- Purpose: carries the torque of a servo motor to the large gear that, through a reducer, swings a robot's turret on its base.
- All lengths are from the motor's flange face, along its shaft.
- Shaft: 22 mm across with a 6 mm key, from a shoulder at 8 mm to its end at 57 mm. The end has an M8 thread, and a washer 30 mm across and 3 mm thick is to hand.
- Mating gear: module 2, 78 teeth, 20°, centre distance 100 mm, its face from 41 to 57 mm.
- Play at the pitch line 0.1 mm in all, half of it from this part.
- The pinion goes in with the motor, through a hole 54 mm across.
- Peak torque 12.3 N m, reversing; about 3,130 rpm; in grease.
- Quantity: 400 a year.

The gear's 78 teeth and the 100 mm centre distance leave 22 teeth, which makes the pinion 48 mm across the tips. It passes the 54 mm hole with 3 mm all round.

The mating face lies far out on the shaft, so I put a plain hub next to the motor and the teeth at the far end, from 39 to 59 mm. They overlap the gear by 2 mm on each side. The hub is 35 mm across, less than the teeth's 39 mm root, so the hob runs out freely. About 3.4 mm of metal is left over the keyway's corners.

At 51 mm long, the pinion stands 2 mm past the shaft's end. The end washer therefore clamps it hard against the shoulder.

It is turned, broached and hobbed from 16MnCr5, then case-hardened for wear, and the bore is ground afterwards.

The part in build123d (millimetres):

```python
"""Motor pinion. Its z = 0 lies on the shaft's shoulder, 8 mm from the motor's flange face, and +z points to the shaft's end."""

import math
from typing import NamedTuple
from build123d import *

LEAD_IN = 0.5  # chamfer at the mouth of a seat and the end of a spigot
X, Y, Z = Vector(1, 0, 0), Vector(0, 1, 0), Vector(0, 0, 1)
ORIGIN = (0, 0)


def polar(radius, angle, centre=ORIGIN):
    return centre[0] + radius * math.cos(math.radians(angle)), centre[1] + radius * math.sin(math.radians(angle))


def box(u0, u1, v0, v1, radius=0):
    return [(u0, v0, radius), (u1, v0, radius), (u1, v1, radius), (u0, v1, radius)]


def point(axis, spot, along):
    """The point at a spot of the plane across the axis: (y, z) for x, (x, z) for y, (x, y) for z."""
    return Vector(*{"x": (along, *spot), "y": (spot[0], along, spot[1]), "z": (*spot, along)}[axis])


class Servo(NamedTuple):
    """Flange face on z = 0, shaft toward +z, plugs toward +y."""

    side: float
    bolt_circle: float
    spigot: float
    spigot_height: float
    flange: float
    shaft: float
    shoulder: float
    shaft_end: float
    key: float
    stator: float  # length of the square body
    tail: float  # width of the brake and encoder housing
    length: float
    plugs: tuple = ()  # (distance behind the flange, width, height of the top above the axis)
    end_screw: int = 0


SERVO_130 = Servo(130, 145, 110, 6, 12, 22, 8, 57, 6, 170, 82, 236, ((84, 40, 119), (204, 36, 79)), 8)


class Gear(NamedTuple):
    module: float
    teeth: int
    width: float
    backlash: float = 0.06  # of the module, off each tooth

    @property
    def radius(self):
        return self.module * self.teeth / 2


PINION_1 = Gear(2, 22, 20, 0.025)
PINION_1_HUB, PINION_1_LENGTH, PINION_1_KEYWAY = 35, 51, (6.06, 13.8)  # DIN 6885, D10: its width, and its floor from the axis
CUT = Mode.SUBTRACT
AXES = {"x": X, "y": Y, "z": Z}
PLANES = {"x": Plane.YZ, "y": Plane.XZ, "z": Plane.XY}


def outline(corners):
    """Lines (start, None, end) and arcs (start, middle, end) round corners (u, v) or (u, v, radius)."""
    turns = []
    for k, corner in enumerate(corners):
        here, radius = Vector(corner[:2]), corner[2] if len(corner) > 2 else 0
        back, on = ((Vector(corners[(k + step) % len(corners)][:2]) - here).normalized() for step in (-1, 1))
        half = math.radians(back.get_angle(on)) / 2
        reach = radius / math.tan(half)
        middle = here + (back + on).normalized() * radius * (1 / math.sin(half) - 1) if radius else None
        turns.append((here + back * reach, middle, here + on * reach))
    edges = []
    for turn, following in zip(turns, turns[1:] + turns[:1]):
        if turn[1] is not None:
            edges.append(turn)
        if (following[0] - turn[2]).length > 1e-6:
            edges.append((turn[2], None, following[0]))
    return edges


def across(axis, along):
    return Plane(AXES[axis] * along, x_dir=PLANES[axis].x_dir, z_dir=PLANES[axis].z_dir)


def sketch(plane, corners):
    with BuildSketch(plane) as shape:
        with BuildLine():
            for start, middle, end in outline(corners):
                Line(start, end) if middle is None else ThreePointArc(start, middle, end)
        make_face()
    return shape.sketch


def prism(axis, corners, start, end, mode=Mode.ADD, edge=0):
    """Extrudes an outline along an axis; edge rounds the rims of both ends."""
    with BuildPart() as body:
        extrude(sketch(across(axis, start), corners), amount=end - start, dir=AXES[axis])
        if edge:
            ends = body.faces().filter_by(Axis((0, 0, 0), AXES[axis]))
            fillet([rim for face in ends for rim in face.edges()], edge)
    add(body.part, mode=mode)


def turned(profile, axis="z", centre=ORIGIN, mode=Mode.ADD):
    """Revolves corners (radius, along) about an axis."""
    outward = Y if axis == "x" else X
    origin = point(axis, centre, 0)
    revolve(sketch(Plane(origin, x_dir=outward, z_dir=outward.cross(AXES[axis])), profile), Axis(origin, AXES[axis]), mode=mode)


def disc(diameter, start, end, axis="z", centre=ORIGIN, mode=Mode.ADD, bore=0, edge=0):
    turned([(bore / 2, start), (diameter / 2, start, edge), (diameter / 2, end, edge), (bore / 2, end)], axis, centre, mode)


def involute_teeth(gear):
    """Corners of a 20 degree spur gear's outline, with a tooth on +x: four on each flank."""
    base = gear.radius * math.cos(math.radians(20))

    def half_tooth(radius):
        pressure = math.acos(min(base / radius, 1))
        involute = math.tan(pressure) - pressure
        return math.degrees((math.pi / 2 - gear.backlash) / gear.teeth + math.tan(math.radians(20)) - math.radians(20) - involute)

    root, tip = gear.radius - 1.25 * gear.module, gear.radius + gear.module
    start = max(base, root + 0.25 * gear.module)
    return [(radius, half_tooth(radius)) for radius in (root, start, (start + tip) / 2, tip)]


def spur_teeth(gear, start):
    flank = involute_teeth(gear)
    step = 360 / gear.teeth
    with BuildSketch(Plane.XY.offset(start)) as wheel:
        with BuildLine():
            for k in range(gear.teeth):
                rising, falling = ([polar(radius, k * step + side * angle) for radius, angle in flank] for side in (-1, 1))
                for side in (rising, falling):
                    Line(side[0], side[1])
                    ThreePointArc(*side[1:])
                Line(rising[-1], falling[-1])
                Line(falling[0], polar(flank[0][0], (k + 1) * step - flank[0][1]))
        make_face()
    extrude(wheel.sketch, amount=gear.width, dir=Z)


def chamfered(profile, *corners, size=LEAD_IN):
    """The section with the corners of those numbers broken at 45 degrees."""
    broken = []
    for k, corner in enumerate(profile):
        here = Vector(corner)
        ends = [here + (Vector(profile[(k + step) % len(profile)]) - here).normalized() * size for step in (-1, 1)]
        broken += [(end.X, end.Y) for end in ends] if k in corners else [corner]
    return broken


PINION_1_TEETH = PINION_1_LENGTH - PINION_1.width
PINION_1_SECTION = chamfered([(SERVO_130.shaft / 2, 0), (PINION_1_HUB / 2, 0), (PINION_1_HUB / 2, PINION_1_TEETH), (PINION_1.radius + PINION_1.module, PINION_1_TEETH),
                              (PINION_1.radius + PINION_1.module, PINION_1_LENGTH), (SERVO_130.shaft / 2, PINION_1_LENGTH)], 0, 1, 2, 4)


def gear_blank(section, gear, start):
    """The turned blank with its teeth cut."""
    with BuildPart() as gaps:
        disc(2 * (gear.radius + 2 * gear.module), start, start + gear.width)
        with BuildPart(mode=CUT):
            spur_teeth(gear, start)
    turned(section)
    add(gaps.part, mode=CUT)


with BuildPart() as pinion:
    gear_blank(PINION_1_SECTION, PINION_1, PINION_1_TEETH)
    prism("z", box(0, PINION_1_KEYWAY[1], -PINION_1_KEYWAY[0] / 2, PINION_1_KEYWAY[0] / 2), 0, PINION_1_LENGTH, CUT)

result = pinion.part
```
